When a sock or a ball of hair blocks the air duct in the floor of a suction station, the owner turns the station over and takes this cover off with a screwdriver. Measured along the duct from the axis of a riser with a 28 mm bore, the opening is 25 mm wide with round ends centred at 0 and 110 mm, and 2.9 mm screws sit at 35.4 and 106.2 mm, 19.5 to each side. The duct's floor level is 18 mm above the room's floor, the seat for a 2 mm foam seal is at 15.5, the riser starts at 48, the duct below it has a round end 28.6 mm wide inside about the same axis, and the recess below the seat reaches 16.3 mm from the middle line, with 10 mm wide bands across each screw pair; suction pulls the cover upward, and 100,000 are needed a year.

The cover has to seal, come off often and leave no step where dirt can catch. I mould it in clear ABS, so that a blockage shows before any screw is turned.

A raised panel fills the opening with 0.15 mm of play and brings its top level with the duct's floor at 18 mm. At the riser the panel sweeps up at 45 degrees through a 24 mm radius. With a flat end, dirt would hit the end wall and drop there instead of turning upward. In a round end 28.6 mm wide, the swept end, about 24.6 wide, leaves a slot 2 mm wide and up to 20 mm deep round it, where hair will catch. The cover has to pass the 25 mm opening and can't grow, so I ask the duct's designer to bring the round end in to 25 mm inside, over its whole height. The swept end is drawn for that width and then has 0.2 mm of play all round. The panel is hollow underneath, with walls of about 2 mm, so it cools evenly.

Round it runs a 2 mm flange for the seal. Pads at the four screws stand 1.4 mm above the flange and meet the seat, so the 2 mm foam is always squeezed by 30 %, however hard the owner tightens the screws. A small flat at the riser's end keeps the gate's scar off the recess.

CAD program (build123d, mm):

```python
"""Clean-out cover. The duct's floor, which comes off from below. Its end sweeps up to turn the dirt into the riser.

The riser's axis is at x = 44, y = 324. From there the duct runs toward -y, turned 16 degrees toward -x; z = 0 is the room's floor.
"""

import math
from build123d import *

WALL = 2
DRAFT = 0.6
GATE_SINK = 0.7  # room for a gate's scar beside a face that runs
BIG = 2.9
SIDES = (1, -1)
PIPE_X = 44
PIPE_Y = 324
DUCT_Z = 48
DUCT_START, DUCT_R, DUCT_FLOOR_Z, PLINTH_R = (2, 179), 12.5, 18, 18.3  # a straight air way of 25 x 28
TRAP_Y, TRAP_SCREW_Y, TRAP_SCREW_OUT, TRAP_Z = 218, (222, 290), 19.5, (12.1, 14.1, 15.5)  # clean-out cover: its start, its screws, its flange and the seat of its seal
ACROSS = {"x": Plane.YZ, "y": Plane.XZ, "z": Plane.XY}
FAR = 400


def disc(r, x=0, y=0):
    with BuildSketch() as s:
        with Locations((x, y)):
            Circle(r)
    return s.sketch


def rect(x0, x1, y0, y1, r=0):
    with BuildSketch() as s:
        with Locations(((x0 + x1) / 2, (y0 + y1) / 2)):
            Rectangle(abs(x1 - x0), abs(y1 - y0))
        if r:
            fillet(s.vertices(), r)
    return s.sketch


def poly(points, r=0):
    """A polygon with corners of radius r; a third number gives one corner its own radius."""
    area = sum(a[0] * b[1] - a[1] * b[0] for a, b in zip(points, [*points[1:], points[0]]))
    with BuildSketch() as s:
        Polygon(*[p[:2] for p in points[:: 1 if area > 0 else -1]], align=None)
        for p in points:
            if radius := (p[2] if len(p) > 2 else r):
                fillet(s.vertices().sort_by_distance((*p[:2], 0))[0], radius)
    return s.sketch


def slot(a, b, r):
    with BuildSketch() as s:
        SlotCenterPoint(((a[0] + b[0]) / 2, (a[1] + b[1]) / 2), b, 2 * r)
    return s.sketch


def polar(r, angle, x=0, y=0):
    return x + r * math.cos(math.radians(angle)), y + r * math.sin(math.radians(angle))


def lean(height, angle=DRAFT):
    return abs(height) * math.tan(math.radians(angle))


def prism(sketch, a, b, draft=DRAFT, axis="z"):
    """The sketch extruded from level a to level b, narrowing by the draft."""
    way = -1 if axis == "y" else 1
    plane = ACROSS[axis].offset(way * a)
    run = plane.z_dir * way * (b - a)
    solids = [Solid.extrude(plane * face, run) for face in sketch.faces()]
    if draft:
        root = Plane(plane.origin, z_dir=run.normalized())
        solids = [s.draft([f for f in s.faces() if abs(f.normal_at().dot(plane.z_dir)) < 0.01], root, draft) for s in solids]
    return Part() + solids


def pad(*sizes, **words):
    add(prism(*sizes, **words))


def cut(*sizes, **words):
    add(prism(*sizes, **words), mode=Mode.SUBTRACT)


def remove(solid):
    add(solid, mode=Mode.SUBTRACT)


def discs(r, places):
    return Sketch() + [disc(r, *at) for at in places]


def bores(d, places, a, b, axis="z"):
    cut(discs(d / 2, places), a, b, 0, axis)


def on_duct(y, out=0.0):
    """The point of the floor duct's middle line at that y, or so far beside it."""
    angle = math.degrees(math.atan2(PIPE_Y - DUCT_START[1], PIPE_X - DUCT_START[0]))
    return polar(out, angle - 90, DUCT_START[0] + lean(y - DUCT_START[1], 90 - angle), y)


TRAP_SCREWS = [on_duct(y, s * TRAP_SCREW_OUT) for y in TRAP_SCREW_Y for s in SIDES]


def trap_plan(r):
    return slot(on_duct(TRAP_Y), (PIPE_X, PIPE_Y), r)


def trap_ears(r):
    return Sketch() + [slot(*TRAP_SCREWS[k : k + 2], r) for k in (0, 2)]


low, high, seat = TRAP_Z

def floor(inset):
    z = DUCT_FLOOR_Z - inset
    side = poly([(0, 0), (0, z), (PIPE_Y - 8 + inset / 2, z, 24 + inset), (PIPE_Y + 14 + inset / 2, z + 22), (FAR, z + 22), (FAR, 0)])
    return prism(trap_plan(DUCT_R - 0.15 - inset), low, DUCT_Z) & prism(side, -FAR, FAR, 0, "x")

with BuildPart() as p:
    pad(trap_plan(PLINTH_R - WALL - 0.4) + trap_ears(4.6), low, high, 0)
    cut(rect(-FAR, FAR, PIPE_Y + PLINTH_R - WALL - GATE_SINK, FAR), low, high, 0)  # a flat keeps the gate off the recess's wall
    pad(discs(2.8, TRAP_SCREWS), high, seat, 0)  # these set the seal's squeeze
    add(floor(0))
    remove(floor(WALL))
    bores(BIG + 0.3, TRAP_SCREWS, low, seat)

result = p.part
```
